This part picks the signal off a carbon track and passes it to a metal collector ring while a rotor turns it.

- Seat: a flat plastic face with two Ø1.1 pegs, 5.2 mm either side of the axis. Their ends are later flattened to Ø1.7.
- Opposite: a printed surface 1.385 mm from the seat, varying by ±0.1 mm.
- Carbon: radius 4.65 to 6.35 mm. Contact is at radius 5.5, 68.7° from one peg.
- Collector: radius 3.25 to 4.25 mm, a full ring.
- Stay clear of a Ø6 hub with a 0.3 mm root radius, and within radius 6.45.
- Press with 0.05 to 0.5 N at each contact, for 10,000 cycles.
- Household dust must not interrupt the signal.
- Demand is 4,000,000 a year.

Dust calls for more than one contact on each ring, so two fingers run side by side on the carbon and two arms reach the collector, one on each side of the hub. All four grow from a flat half ring with a Ø1.2 hole for each peg.

The material is 0.2 mm phosphor bronze, stamped in a progressive die and silver plated. The fingers are 0.4 mm wide and curve along the track, which makes them about 6.8 mm long in little room. The 0.3 mm slot between them is 1.5 times the strip's thickness, so its punch survives. Side margins are 0.3 mm on the carbon and 0.25 mm on the collector.

The fingers are formed 0.6 mm higher than they sit. With a rigid root that gives 0.28 N/mm × 0.6 = 0.17 N; as the base yields, I expect 0.12 N, to be tested. A height change of 0.1 mm alters it by only a sixth. Rounded crests slide on the prints.

The part in FreeCAD (millimetres):

```python
"""Wiper. Two sprung fingers on the carbon and two on the collector, drawn as they sit."""

import FreeCAD as App
import Part
from FreeCAD import Vector
from math import atan2, cos, tan

ROW_PITCH = 5
TERMINAL_T = 0.4
WAFER_GAP = ROW_PITCH + TERMINAL_T
INK_T = 0.015
TRACK_R = 5.5
COLLECTOR_R = 3.75
ROTOR_T = 2.6
PEG_X = 5.2
WIPER_T, WIPER_BEND_R = 0.2, 0.4
WIPER_OUT, WIPER_IN, ROOT_SHOULDER = 6.15, 4.85, 0.1
PEG_HOLE_D, PEG_PAD_D = 1.2, 2
FINGER_W, FINGER_SLOT, ARM_W, FINGER_TAIL, FINGER_ROOT, CONTACT_X = 0.4, 0.3, 0.5, 0.4, 0.3, 2
WIPER_GAP = (WAFER_GAP - ROTOR_T) / 2 - INK_T
# both sides of the shaft, radii, width, bend, contact
FINGERS = [(False, [TRACK_R + way * (FINGER_W + FINGER_SLOT) / 2 for way in (1, -1)], FINGER_W, -4.2, CONTACT_X),  # on the carbon
           (True, [COLLECTOR_R], ARM_W, -3.1, 2.7)]  # on the collector, one each side of the hub


def finger_slope(bend, contact):
    return atan2(WIPER_GAP - WIPER_T, contact - bend)


def make_ring(outer, inner, height):
    return Part.makeCylinder(outer, height).cut(Part.makeCylinder(inner, height))


def wiper_fingers(both_sides, radii, width, bend, contact):
    """One set of curved fingers, seen along the shaft."""
    rings = Part.makeCompound([
        make_ring(radius + width / 2, radius - width / 2, 2 * WIPER_GAP) for radius in radii
    ])
    window = Part.makeBox(
        FINGER_ROOT + contact - bend + FINGER_TAIL, 2 * WIPER_OUT, 2 * WIPER_GAP,
        Vector(bend - FINGER_ROOT, -WIPER_OUT if both_sides else 0, 0)
    )
    return rings.common(window)


def wiper_base():
    """The flat half ring on the pegs, with a root for each set of fingers to grow from."""
    carbon_root, collector_root = [bend - FINGER_ROOT for *_, bend, _ in FINGERS]
    half_ring = make_ring(WIPER_OUT, WIPER_IN, WIPER_T).cut(
        Part.makeBox(2 * WIPER_OUT, 2 * WIPER_OUT, WIPER_T, Vector(carbon_root, 0, 0))
    )
    arm_root = Part.makeCylinder(COLLECTOR_R + ARM_W / 2 + ROOT_SHOULDER, WIPER_T).cut(
        Part.makeBox(2 * WIPER_OUT, 2 * WIPER_OUT, WIPER_T, Vector(collector_root, -WIPER_OUT, 0))
    )
    bridge = Part.makeBox(
        PEG_X - COLLECTOR_R, PEG_PAD_D, WIPER_T, Vector(-PEG_X, -PEG_PAD_D / 2, 0)
    )
    pegs = [Vector(-PEG_X, 0, 0), Vector(PEG_X, 0, 0)]
    pads = [Part.makeCylinder(PEG_PAD_D / 2, WIPER_T, peg) for peg in pegs]
    base = half_ring.multiFuse([bridge, arm_root] + pads)
    for peg in pegs:
        base = base.cut(Part.makeCylinder(PEG_HOLE_D / 2, WIPER_T, peg))
    return base


def strip_side(points, offset, r):
    """One side of the strip's profile, offset from its centreline, bent up and then down."""
    normals = [Vector(a.z - b.z, 0, b.x - a.x).normalize() for a, b in zip(points, points[1:])]
    edges = []
    start = points[0] + normals[0] * offset
    for corner, before, after, way in zip(points[1:], normals, normals[1:], (1, -1)):
        centre = corner + (before + after) * (way * r / (1 + before.dot(after)))
        middle = (before + after).normalize()
        a, m, b = [centre + normal * (offset - way * r) for normal in (before, middle, after)]
        edges += [Part.LineSegment(start, a).toShape(), Part.Arc(a, m, b).toShape()]
        start = b
    end = points[-1] + normals[-1] * offset
    edges.append(Part.LineSegment(start, end).toShape())
    return edges, points[0] + normals[0] * offset, end


t, r = WIPER_T, WIPER_BEND_R + WIPER_T / 2
wiper = wiper_base()
for fingers in FINGERS:
    *_, bend, contact = fingers
    slope = finger_slope(bend, contact)
    peak = WIPER_GAP - t / 2 + r * (1 / cos(slope) - 1)
    centreline = [
        Vector(bend - 1, 0, t / 2), Vector(bend, 0, t / 2),
        Vector(contact, 0, peak), Vector(contact + 1, 0, peak - tan(slope))
    ]
    lower, lower_start, lower_end = strip_side(centreline, -t / 2, r)
    upper, upper_start, upper_end = strip_side(centreline, t / 2, r)
    profile = Part.Wire(
        lower + [Part.LineSegment(lower_end, upper_end).toShape()]
        + upper[::-1] + [Part.LineSegment(upper_start, lower_start).toShape()]
    )
    profile.translate(Vector(0, -WIPER_OUT, 0))
    strip = Part.Face(profile).extrude(Vector(0, 2 * WIPER_OUT, 0))
    wiper = wiper.fuse(strip.common(wiper_fingers(*fingers)))

result = wiper.removeSplitter()
Part.show(result)
```
